Each wheel station of a rover has a gearmotor whose torque passes through this gear to a larger one on the wheel axle. Twelve are needed a year. The mating gear is aluminium, with 60 teeth of module 1 at 20°, 8 mm wide, and its axis is 40 mm away. Measured from the motor's face, its teeth lie from 12 to 20 mm out. The motor's shaft is 6 mm, 20 mm long, with a flat 0.5 mm deep from 4 mm out. A mounting plate covers the first 3 mm, and a guard closes the space at 21.5 mm. The motor turns at 150 rpm and gives up to 1.25 N m, in both directions. The pair runs under dry-film lubricant, in a guard that keeps most of the dust out.

A centre distance of 40 mm at module 1 leaves 80 - 60 = 20 teeth. The tooth force is 1.25/0.01 = 125 N. Over an 8 mm face that bends the teeth with about 125/(8 x 1 x 0.32) = 49 MPa, which is light for steel. I choose C45, blackened, because aluminium on aluminium would gall, and this gear's teeth mesh three times as often as the other's.

The blank is turned and the teeth are hobbed. The hub is 16 mm across, below the 17.5 mm root circle, so the hob runs out over it. It points to the motor and ends 1 mm short of the plate; the whole gear is 16 mm long and finishes flush with the shaft's end.

An M4 set screw in the hub, 8 mm from the motor's face, bears on the shaft's flat, so both directions are held. The teeth are cut 0.1 mm thin for backlash.

CAD program (build123d, mm):

```python
"""Pinion. z = 0 is the outer end of the teeth, 20 mm from the motor's face; z runs toward the motor."""

import math
from build123d import *

AXLE_D = 6
HUB_D = 24
MODULE = 1
PINION_TEETH = 20
GEAR_FACE = 8
GEAR_HUB = 16
BACKLASH = 0.1
GEAR_L = 16


def turned(outline):
    """A solid of revolution from (radius, z) corners."""
    with BuildPart() as part:
        with BuildSketch(Plane.XZ):
            Polygon(*outline, align=None)
        revolve(axis=Axis.Z)
    return part.part


EDGE = 0.3  # broken edge at the hub's end


def set_screw_hole(z):
    with BuildPart() as hole:
        with BuildSketch(Plane.YZ):
            with Locations((0, z)):
                Circle(2)
        extrude(amount=HUB_D)
    return hole.part


def gear_outline(module, teeth, backlash, turn=0):
    """Involute teeth at 20 degrees, the first on +x."""
    pitch = module * teeth / 2
    base, tip, root = pitch * math.cos(math.radians(20)), pitch + module, pitch - 1.25 * module
    involute = lambda r: math.tan(a := math.acos(min(base / r, 1))) - a
    half = lambda r: (math.pi * module / 2 - backlash) / (2 * pitch) + involute(pitch) - involute(r)
    at = lambda r, a: (r * math.cos(a), r * math.sin(a))
    start = max(base, root)
    with BuildSketch() as outline:
        with BuildLine():
            for k in range(teeth):
                mid, step = math.radians(turn) + 2 * math.pi * k / teeth, 2 * math.pi / teeth
                for side in (-1, 1):
                    ThreePointArc(*[at(r, mid + side * half(r)) for r in (start, (start + tip) / 2, tip)])
                    if start > root:
                        Line(at(root, mid + side * half(root)), at(start, mid + side * half(start)))
                Line(at(tip, mid - half(tip)), at(tip, mid + half(tip)))
                Line(at(root, mid + half(root)), at(root, mid + step - half(root)))
        make_face()
    return outline.sketch


GEAR_SET_Z = GEAR_FACE + 4
teeth = PINION_TEETH

with BuildPart() as gear:
    extrude(gear_outline(MODULE, teeth, BACKLASH), GEAR_FACE, (0, 0, 1))
    add(turned([(0, 0), (GEAR_HUB / 2, 0), (GEAR_HUB / 2, GEAR_L - EDGE), (GEAR_HUB / 2 - EDGE, GEAR_L), (0, GEAR_L)]))
    Hole(AXLE_D / 2)
    add(set_screw_hole(GEAR_SET_Z), mode=Mode.SUBTRACT)

result = gear.part
```
